We need the paint nozzle for a car-paint spray gun, 8,000 a year. Distances run back from its front face, all on one axis.

**Needle:** 3 mm, tapering to 0.6 mm over its last 6.86 mm. Shut, its tip is flush with the front face, under 14 N. It draws back 3.4 mm. Thinned basecoat and clearcoat want an opening of 1.2 to 1.4 mm.

**Head:** face at 16 mm, M12 x 1 thread to 24.5 mm, then a 90° seat, 10 mm across at 26 mm. Paint arrives there.

**Ring:** 17.6 mm bore, to be centred and held with its front at 12 mm, against a soft gasket on the head's face. Centre air arrives inside its bore from behind.

**Air cap:** rests on a 90° cone, 18.4 mm across at 9 mm. It has a 4 mm centre hole and a 16 mm chamber from 4.8 to 7.8 mm. Air must pass into it evenly.

The nozzle comes out with a spanner for cleaning in solvent.

Paint and solvent call for stainless; 303 turns well, and the sealing cone and thread are cut in one chucking so that they run true.

The needle is 1.3 mm thick 2 mm behind its tip. So the 1.3 mm bore is 2 mm long and opens there in a 60° cone, and the needle shuts on that edge. Behind it a 5 mm bore leaves 1 mm of paint all round the needle.

The rear ends in a 90° cone that seals on the head and takes the spanner's torque. A 21 mm flange holds the ring at 12 mm, and a 17.5 mm pilot centres it. The flange's front edge is the air cap's cone.

Eight 2 mm holes on a 14.4 mm circle pass the air: 25 mm², against 7.7 mm² in the gap round the 2.5 mm tip, so the tip does the throttling. A 10 mm hexagon in front of the flange takes the spanner and fits inside the cap's chamber.

CAD program (FreeCAD, mm):

```python
"""Nozzle."""

import math

import FreeCAD as App
import Part
from FreeCAD import Vector

PORT_D = 12
NOZZLE_SEAT = 26
SEAT_D = 10
FLANGE_X, PILOT = 12, 0.8                  # the nozzle's flange holds the distribution ring on a soft gasket, and its pilot centres it
BAFFLE_BORE = 17.6
ORIFICE, NOZZLE_AF, NOZZLE_HEX, NOZZLE_END = 1.3, 10, (5.5, 9), NOZZLE_SEAT + 1.9
AIR_HOLES = (8, 7.2, 2)                    # count, circle radius, d

# Stations are (z, d)
OUTSIDE = [(0, 2.5), (1.5, 2.5), (NOZZLE_HEX[0], 10), (6.2, 11.4), (NOZZLE_HEX[1], 11.4), (NOZZLE_HEX[1], 18.4), (10.3, 21), (FLANGE_X, 21),
           (FLANGE_X, BAFFLE_BORE - 0.1), (FLANGE_X + PILOT, BAFFLE_BORE - 0.1),
           (FLANGE_X + PILOT, 10.6), (FLANGE_X + 3, 10.6), (FLANGE_X + 3, PORT_D),    # thread relief groove
           (22.3, PORT_D), (23, SEAT_D + 0.6), (NOZZLE_SEAT - 0.3, SEAT_D + 0.6), (NOZZLE_END, SEAT_D - 2 * (NOZZLE_END - NOZZLE_SEAT))]
BORE = [(0, ORIFICE), (2, ORIFICE), (5.2, 5), (NOZZLE_END, 5)]

profile = [Vector(d / 2, 0, z) for z, d in OUTSIDE + BORE[::-1]]
nozzle = Part.Face(Part.makePolygon(profile + profile[:1])).revolve(Vector(0, 0, 0), Vector(0, 0, 1), 360)

# hexagon, with a flat facing +x
corner_r = NOZZLE_AF / 2 / math.cos(math.radians(30))
corners = [
    Vector(corner_r * math.cos(math.radians(a)), corner_r * math.sin(math.radians(a)), NOZZLE_HEX[0])
    for a in range(30, 390, 60)
]
hex_length = NOZZLE_HEX[1] - NOZZLE_HEX[0]
hexagon = Part.Face(Part.makePolygon(corners + corners[:1])).extrude(Vector(0, 0, hex_length))
flats = Part.makeCylinder(NOZZLE_AF, hex_length, Vector(0, 0, NOZZLE_HEX[0])).cut(hexagon)

air_holes = []
for i in range(AIR_HOLES[0]):
    a = 2 * math.pi * i / AIR_HOLES[0]
    centre = Vector(AIR_HOLES[1] * math.cos(a), AIR_HOLES[1] * math.sin(a), 0)
    air_holes.append(Part.makeCylinder(AIR_HOLES[2] / 2, FLANGE_X + PILOT, centre))

result = nozzle.cut(flats).cut(Part.makeCompound(air_holes)).removeSplitter()
Part.show(result)
```
